One air cylinder works four gripper fingers, and this part spreads its force to their links. Measure from the rod's axis and the plane of the link pins. The 3 mm pins run along y at (±18.5, ±16.5) mm and must turn here. Each link straddles its pin with a 6.2 mm fork; the link is 8 mm wide and 13.6 mm across its cheeks.

The 8 mm rod ends in the pin plane. A 22 mm disc, 1.5 mm above that plane, ties it down with a 7.98 mm pilot and four M3 screws on a 16 mm circle at 45°. Closing ends when this part lands on two 5.5 mm screw heads at (±14.5, 0), whose tops are then 3 mm below the pin plane. The rod can push with 314 N, shared by the links. Yearly need: 500.

Two arms on a web meet all these points, milled from 6061-T6. The arms are 6 mm wide, for 0.1 mm of play on each side in the forks, and 7 mm high round the pins. The web between them is cut down to 4.5 mm, which puts its top 1.5 mm above the pin plane, where the disc sits.

The web is 24 mm long in x, so it stops 2.5 mm short of the links' cheeks. Its weak section runs through two screw holes, where half the push gives 157 × 10.8 / (18 × 4.5²/6) = 28 MPa. Two tongues, 8 mm wide, reach out to 16.5 mm and land on the stop heads. They end just short of the link pins, so a pin can be driven out past them.

A single 8.03 mm reamed bore centres both rod and pilot. The four pin bores are reamed to 3.03 mm in one holding of a box jig, which keeps the fingers in step.

The part in CadQuery (millimetres):

```python
"""Crossbar; z = 0 is its underside, 3 mm below the plane of the link pins."""

import cadquery as cq

RUN_D = 3.03  # reamed bore that slips or turns on a pin
LEAD_IN = 0.3
FINGER_PITCH = 33
BAR_PIN_X, BAR_PIN_Z = 18.5, 3
BAR_L, BAR_T, ARM_W, ARM_END_R = 45, 7, 6, 2
WEB_L, WEB_T, WEB_R = 24, 4.5, 2.5  # the web's corner radii end where the links' cheeks begin
TONGUE_L, TONGUE_W, TONGUE_R = 33, 8, 1  # short enough for a link pin to be driven out past it
ADAPTER_PCD = 16
ROD_SEAT_D = 8.03
BAR_W = FINGER_PITCH + ARM_W
UP = (True, True, False)


def bar_blank():
    """Two arms on a web; the tongues land on the stop screws."""
    web = cq.Workplane("XY").box(WEB_L, BAR_W, BAR_T, centered=UP)
    arms = cq.Workplane("XY").rarray(1, FINGER_PITCH, 1, 2).rect(BAR_L, ARM_W).extrude(BAR_T)
    tongues = cq.Workplane("XY").box(TONGUE_L, TONGUE_W, BAR_T, centered=UP)
    return (
        web.union(arms)
        .union(tongues)
        .edges("|Z")
        .filter(lambda e: abs(abs(e.Center().x) - WEB_L / 2) < 1e-3)
        .fillet(WEB_R)
        .edges("|Z")
        .filter(lambda e: abs(abs(e.Center().x) - TONGUE_L / 2) < 1e-3)
        .fillet(TONGUE_R)
    )


def needs_lead_in(e):
    """Both ends of the rod seat, and the outer ends of the pin bores."""
    if abs(2 * e.radius() - ROD_SEAT_D) < 1e-3:
        return True
    return abs(2 * e.radius() - RUN_D) < 1e-3 and abs(abs(e.Center().y) - BAR_W / 2) < 1e-3


# the disc sits between the arms
disc_gap = (
    cq.Workplane("XY", origin=(0, 0, WEB_T))
    .box(BAR_L, FINGER_PITCH - ARM_W, BAR_T, centered=UP)
)
rod_seat = cq.Workplane("XY").circle(ROD_SEAT_D / 2).extrude(BAR_T)
adapter_holes = (
    cq.Workplane("XY")
    .polarArray(ADAPTER_PCD / 2, 45, 360, 4)
    .circle(3 / 2)  # M3
    .extrude(BAR_T)
)
pin_bores = (
    cq.Workplane("XZ")
    .pushPoints([(BAR_PIN_X, BAR_PIN_Z), (-BAR_PIN_X, BAR_PIN_Z)])
    .circle(RUN_D / 2)
    .extrude(BAR_W, both=True)
)

result = (
    bar_blank()
    .edges("|Y and (<X or >X)")
    .fillet(ARM_END_R)
    .cut(disc_gap)
    .cut(rod_seat)
    .cut(adapter_holes)
    .cut(pin_bores)
    .edges("%CIRCLE")
    .filter(needs_lead_in)
    .chamfer(LEAD_IN)
)
```
